- Purpose: closes a hose clamp round a robot's forearm, opposite the half that carries the hose.
- Forearm tube: 76 mm across, painted. Its axis is the datum, and the clamp may hold it by friction only.
- The other half is 20 mm wide and ends 0.5 mm from the tube's middle plane. It has two 2.3 mm pilot holes, 46 mm either side of the axis, square to that plane, in lugs 8.5 mm deep.
- Screws: 2.9 x 13 mm, thread-forming, with heads 5.5 mm across, put in from this side. The heads must not catch sleeves or cloths.
- The hose pulls with 4 N at most.
- 200 a year, indoors, wiped clean.

With 4 N to hold, the strap only has to grip the tube evenly. PA12 printed from powder does that without a tool for 200 a year, and it is painted like the arm.

It is half a ring, 4 mm thick and 20 mm wide, as wide as its partner. It also ends 0.5 mm short of the middle plane. The 1 mm gap between the halves lets the screws clamp the tube before the lugs meet.

The lugs reach 50.5 mm from the axis and blend into the band with 4 mm radii. Each has a 6.2 mm counterbore, 4 mm deep, which takes the screw's head. Below it 4.5 mm of nylon remains, so a 13 mm screw bites 7.5 mm into the other half.

The part in CadQuery (millimetres):

```python
"""Forearm strap."""

import math
import cadquery as cq

CLEAR = {3: 3.4}
CLAMP_W = 20
CLAMP_T = 4
FORE_D = 76
LUG_X = FORE_D / 2 + 8

# Half a band round the tube, with a lug at each end.
band_r = FORE_D / 2 + CLAMP_T
lugs = cq.Workplane("XY").box(FORE_D + 25, 18, CLAMP_W).edges("|Z").fillet(2)
half = (
    cq.Workplane("XY")
    .circle(band_r)
    .extrude(CLAMP_W / 2, both=True)
    .union(lugs)
    .edges("|Z")
    .filter(lambda e: abs(math.hypot(e.Center().x, e.Center().y) - band_r) < 0.01)
    .fillet(4)
    .cut(cq.Workplane("XY").circle(FORE_D / 2).extrude(CLAMP_W, both=True))
    .intersect(
        cq.Workplane("XY")
        .box(2 * FORE_D, 2 * FORE_D, 2 * CLAMP_W)
        .translate((0, -(FORE_D + 0.5), 0))
    )
)

# The screw heads sit at y = -5 and their counterbores also clear the lug fillets.
result = (
    half.copyWorkplane(cq.Workplane("XZ", origin=(0, -10, 0)))
    .pushPoints([(-LUG_X, 0), (LUG_X, 0)])
    .cboreHole(CLEAR[3], 6.2, 5)
)
```
